- Top deck of a six-armed drone's hub; ties the arm roots together and carries the avionics. Datum: hub centre, x along one arm, y to the tail.
- Six arm clamps below, every 60°, centred at radius 160. In each clamp's axes: M5 threads at (±23, ±12); clamp screws with 8.5 mm heads at (±23, ±25.5) and an M6 locating screw at its centre, all to be reached from above with the plate on.
- M4 posts at (0, ±187) and (±187, ±55); M4 pillars at radius 108, at 30, 150, 210 and 330°.
- Four snap-in dampers at (±54, ±54), for 8 mm holes in a 3 mm panel.
- A 116 mm round circuit board below must lift out through it. Under that board are the screws of the power bus, out to radius 62.4; hex keys of up to 4 mm must reach them from above.
- Nine leads, up to 2.5 mm thick, pass through it to the avionics, near radius 98 at 60, 120, 180 and 300°.
- Hub walls: inner faces 193 from centre towards each arm, nose and tail. Nuts 6.3 mm across stand 1.5 mm inside them at x = ±193, y = ±85; the plate is lowered past these.
- Each arm pushes inward with up to 4.5 kN.
- Outdoors; 60 a year.

The plate works in its own plane, so a flat sheet does the job. Each arm's 4.5 kN goes through four M5 screws, 1.13 kN each, and bears on the holes with 1,125 / (5 x 3) = 75 MPa. That is light for 7075, and 3 mm is also what the dampers snap into.

With this many holes and 60 plates a year, laser cutting gives outline and holes in one pass without tooling. The outline follows the walls with 0.4 mm of clearance.

The 130 mm hatch passes the 116 mm board, and a 4 mm key to the outermost bus screws: the key's corners reach 62.4 + 2.3 = 64.7 mm from centre, and the hatch's edge is at 65. Over each clamp screw there is a 9.5 mm hole for its 8.5 mm head, and a 6.6 mm hole over the locating screw, so one arm can be released with the plate in place. Six 40 mm windows at radius 98 take out weight and leave 13 mm of metal to the hatch; the leads pass through four of them, at 60, 120, 180 and 300°. Four 9 mm notches in the edge clear the wall nuts on the way down. It is anodised for outdoor use.

The model, in build123d:

```python
"""Upper plate."""

import math
from build123d import *

ARM_ANGLES = range(0, 360, 60)
CLEAR = {3: 3.4, 4: 4.5, 5: 5.5, 6: 6.6}  # ISO 273 medium
HUB_A = 195  # centre to the outside of each wall face
WALL_T = 2
PLATE_T = 3
PLATE_A = HUB_A - WALL_T - 0.4
HATCH_D, WINDOW_D, WINDOW_R = 130, 40, 98  # the hatch passes the hub board, and a key to every bus screw
CLAMP_R = 160
CLAMP_SCREWS, DECK_SCREWS = ([(x, y) for x in (-23, 23) for y in (-across, across)] for across in (25.5, 12))  # cap to base; upper plate to cap
CLAMP_WELL = 9.5
POST_W = 12
POST_Y = 55
POST_R = HUB_A - WALL_T - POST_W / 2
POSTS = [(0, -POST_R), (0, POST_R)] + [(x, y) for x in (-POST_R, POST_R) for y in (-POST_Y, POST_Y)]
STANDOFF_R = 108
STANDOFF_ANGLES = (30, 150, 210, 330)
CANOPY_SCREW_Y = 85
CLINCH_NOTCH = 9
DAMPER_XY = 54
DAMPER_HOLE = 8


def polar(radius, angles):
    return [(radius * math.cos(math.radians(a)), radius * math.sin(math.radians(a))) for a in angles]


def about_hub(points):
    """Points given along and across one arm, for all six."""
    return [(x * c - y * s, x * s + y * c) for c, s in polar(1, ARM_ANGLES) for x, y in points]


STANDOFFS = polar(STANDOFF_R, STANDOFF_ANGLES)
ROOT_SCREWS, ROOT_DECK_SCREWS, ROOT_KEYS = (about_hub([(CLAMP_R + x, y) for x, y in points]) for points in (CLAMP_SCREWS, DECK_SCREWS, [(0, 0)]))
CANOPY_SCREWS = [(side, y) for side in (1, -1) for y in (-CANOPY_SCREW_Y, CANOPY_SCREW_Y)]
DAMPERS = [(x, y) for x in (-DAMPER_XY, DAMPER_XY) for y in (-DAMPER_XY, DAMPER_XY)]


def hub_outline(apothem, radius):
    """A hexagon with a face to each arm, and its nose and tail corners cut off."""
    side, nose = (apothem * math.tan(math.radians(a)) for a in (30, 15))
    half = [(apothem, -side), (apothem, side), (nose, apothem), (-nose, apothem)]
    with BuildSketch() as outline:
        Polygon(*half, *[(-x, -y) for x, y in half], align=None)
        fillet(outline.vertices(), radius)
    return outline.sketch


pattern = [(CLEAR[5], ROOT_DECK_SCREWS), (CLAMP_WELL, ROOT_SCREWS), (CLEAR[6], ROOT_KEYS), (DAMPER_HOLE, DAMPERS), (HATCH_D, [(0, 0)]),
                      (WINDOW_D, polar(WINDOW_R, ARM_ANGLES)), (CLINCH_NOTCH, [(side * PLATE_A, y) for side, y in CANOPY_SCREWS])]

with BuildPart() as plate:
    extrude(hub_outline(PLATE_A, 4), amount=PLATE_T)
    for d, points in [(CLEAR[4], POSTS + STANDOFFS), *pattern]:
        with Locations(*points):
            Hole(d / 2)

result = plate.part
```
